- Floor of a tray that carries a 27 kg tote on a lift. One robot has a right tray and a mirrored left one.
- Datum: tray centre line, z = 0 under the floor.
- Side neighbours 414 mm apart: M5 at y = -230, -60, 120, 290, z = 25. The inner one, toward the lift's mast, has no screw at y = -230. Its own M5 screw heads, 9.5 mm wide and 2.75 mm high, stand out toward the pan at y = -151, -119, z = 22, and a brake cable passes through it at y = -88, z = 28.
- End beams at y = -338 and 418: M5 at x = 0, ±155, z = 15.
- On the floor, M5: roller tracks at x = ±165, y = -200, 90, 360; a rail bar at x = 22, y = -290, -110, 70, 250, 370; a rack bar at x = -21, six from y = -282 at 130 pitch.
- M4: cable chain at x = -108, y = -231, -213; tote stop at x = 122, y = 372, 402. Its 30 mm blade rises at the front, and its cable comes up through the floor at x = 122, y = 387.
- Two cables run under the floor. Their ties need pairs of holes: y = -262 and -250 at x = ±120; x = 116 and 128 at y = -100, 100, 300.
- 15 mm buffers pass both ends at x = 62, z = 36.
- The rack takes 200 N along y.
- 400 a year.

Everything in the tray is screwed to one floor, and that floor must meet neighbours on four sides. A shallow pan does both. It is laser-cut from 3 mm aluminium, bent up on four sides and anodised; aluminium keeps the lifted weight down.

The walls are 45 mm high. They stiffen the floor and carry pressed-in M5 nuts, since 3 mm is too thin for threads. The corners are cut off and left open, so the four bends never meet and need no welding.

The mirrored tray would normally need a second part. Every floor hole is instead repeated on the other side of the centre line, and the notches too, so one pan serves both. Near the front this makes two holes run together on each side: the rail bar's at y = 370 and the rack bar's at y = 368 lie 2.2 mm apart, and leave an opening 7.7 mm long that reaches past the edge of a 9.5 mm screw head. The last screw of each bar therefore gets a 15 mm washer under its head, 1.2 mm thick, which reaches at least 2 mm past the opening all round and leaves the screw over 6 mm of thread.

The front wall has 34 mm notches for the stop's blade. Both end walls have 19 mm notches that leave 2 mm round the buffers.

The part in CadQuery (millimetres):

```python
"""Tray pan. Drilled for both hands, so that it serves either tray."""

import math
import cadquery as cq


def pm(size):
    return (-size, size)


def grid(firsts, seconds):
    return [(a, b) for a in firsts for b in seconds]


def row(first, step, count):
    return [first + step * k for k in range(count)]


CLEAR = {3: 3.4, 4: 4.5, 5: 5.5, 6: 6.6, 8: 9, 12: 13.5}
CLINCH_HOLE = {3: 4.2, 4: 5.4, 5: 6.4}  # sheet that is thinner than its screw gets clinch nuts
RAIL_Y = -135
RAILS = {15: (15, 9.7, 4, 34, 61, 28, 26, 26), 20: (17.5, 9, 5, 44, 77, 30, 32, 36)}
TRAY_W = 414
TRAY_BACK = -338
TRAY_FRONT = 418
PAN_T = 3
PAN_WALL = 45
BLOCK_ZS = (40, 160)
BRAKE_Z = 100
BRAKE_SCREWS = grid(pm(16), pm(10))
BRAKE_CABLE = (-88, 28)
PAN_SIDE_SCREWS, PAN_END_SCREWS = grid((-230, -60, 120, 290), [25]), grid((-155, 0, 155), [15])
ROLLER_X = 165
ROLLER_SCREW_YS = (-200, 90, 360)
TRAY_RAIL_X = 22
BAR_SCREW_YS = row(-290, 180, 4) + [370]  # the last hole meets the rack bar's mirrored one: 15 mm washers under both bars' last screws
RACK_X = -21
RACK_SCREW_YS = row(-282, 130, 6)
END_BUFFER_Z = 36
END_BUFFER_D = 15
TRAY_CHAIN_X = -108
TRAY_CHAIN_SCREWS = (-231, -213)
TOTE_STOP_X = 122
TOTE_STOP_W = 30
TOTE_STOP_SCREWS = (372, 402)
TIE_HOLES = grid((-120, 120), (-262, -250)) + grid((116, 128), (-100, 100, 300))  # for the two cables under the pan
SHOE_Y = -297.5
BUFFER_LUG = (62, SHOE_Y, 90)


def moved(points, du, dv):
    return [(u + du, v + dv) for u, v in points]


def block(xs, ys, zs):
    size = [abs(b - a) for a, b in (xs, ys, zs)]
    return cq.Workplane("XY").box(*size).translate(tuple(sum(pair) / 2 for pair in (xs, ys, zs)))


def flange(a, b, height, t):
    """Bends a wall up from the edge a-b of a sheet's outer skin, which runs anticlockwise seen from above. The inside
    radius is t."""
    a, b = cq.Vector(*a, 0), cq.Vector(*b, 0)
    along, length = (b - a).normalized(), (b - a).Length
    plane = cq.Plane(origin=a, xDir=along.cross(cq.Vector(0, 0, 1)), normal=along * -1)
    c = math.sqrt(0.5)
    return (
        cq.Workplane(plane)
        .moveTo(0, 0)
        .threePointArc((2 * t * c, 2 * t * (1 - c)), (2 * t, 2 * t))
        .lineTo(2 * t, height)
        .lineTo(t, height)
        .lineTo(t, 2 * t)
        .threePointArc((t * c, t * (2 - c)), (0, t))
        .close()
        .extrude(-length)
    )


def sides(points):
    return list(zip(points, points[1:] + points[:1]))


def block_screws(size):
    return grid(pm(RAILS[size][6] / 2), pm(RAILS[size][7] / 2))


LIFT_BLOCK_SCREWS = [p for z in BLOCK_ZS for p in moved(block_screws(20), RAIL_Y, z)] + moved(BRAKE_SCREWS, RAIL_Y, BRAKE_Z)


def handed(s, points):
    return [(s * u, v) for u, v in points]


def both_hands(points):
    return list(dict.fromkeys([*points, *handed(-1, points)]))


ROLLER_SCREWS, BAR_SCREWS, RACK_SCREWS = grid(pm(ROLLER_X), ROLLER_SCREW_YS), grid([TRAY_RAIL_X], BAR_SCREW_YS), grid([RACK_X], RACK_SCREW_YS)
TRAY_CHAIN_FEET, TOTE_STOP_FEET, TOTE_STOP_CABLE = grid([TRAY_CHAIN_X], TRAY_CHAIN_SCREWS), grid([TOTE_STOP_X], TOTE_STOP_SCREWS), (TOTE_STOP_X, sum(TOTE_STOP_SCREWS) / 2)


x, back, front = TRAY_W / 2 - 2 * PAN_T, TRAY_BACK + 2 * PAN_T, TRAY_FRONT - 2 * PAN_T
outline = [(x, -270), (x, 325), (175, front), (-175, front), (-x, 325), (-x, -270), (-175, back), (175, back)]
pan = cq.Workplane("XY").polyline(outline).close().extrude(PAN_T)
for a, b in sides(outline)[::2]:
    pan = pan.union(flange(a, b, PAN_WALL, PAN_T))

for middle in pm(TOTE_STOP_X):
    pan = pan.cut(block([middle + u for u in pm(TOTE_STOP_W / 2 + 2)], (front, TRAY_FRONT), (15, PAN_WALL)))  # for the tote stop's blade

floor = cq.Workplane("XY", origin=(0, 0, PAN_T))
for points, d in ((ROLLER_SCREWS + BAR_SCREWS + RACK_SCREWS, CLEAR[5]), (TRAY_CHAIN_FEET + TOTE_STOP_FEET + TIE_HOLES, CLEAR[4]), ([TOTE_STOP_CABLE], 11)):
    pan = pan.copyWorkplane(floor).pushPoints(both_hands(points)).hole(d, PAN_T)

# each of these goes through both opposite walls
for plane, points, d, reach in (
    ("YZ", [p for p in LIFT_BLOCK_SCREWS if p[1] < PAN_WALL] + [BRAKE_CABLE], 11, TRAY_W / 2),
    ("YZ", PAN_SIDE_SCREWS, CLINCH_HOLE[5], TRAY_W / 2),
    ("XZ", PAN_END_SCREWS, CLINCH_HOLE[5], TRAY_FRONT),
):
    pan = pan.cut(cq.Workplane(plane).pushPoints(points).circle(d / 2).extrude(reach, both=True))

for middle in pm(BUFFER_LUG[0]):
    pan = pan.cut(block([middle + u for u in pm(END_BUFFER_D / 2 + 2)], (TRAY_BACK, TRAY_FRONT), (END_BUFFER_Z - END_BUFFER_D / 2 - 2, PAN_WALL)))

result = pan
```
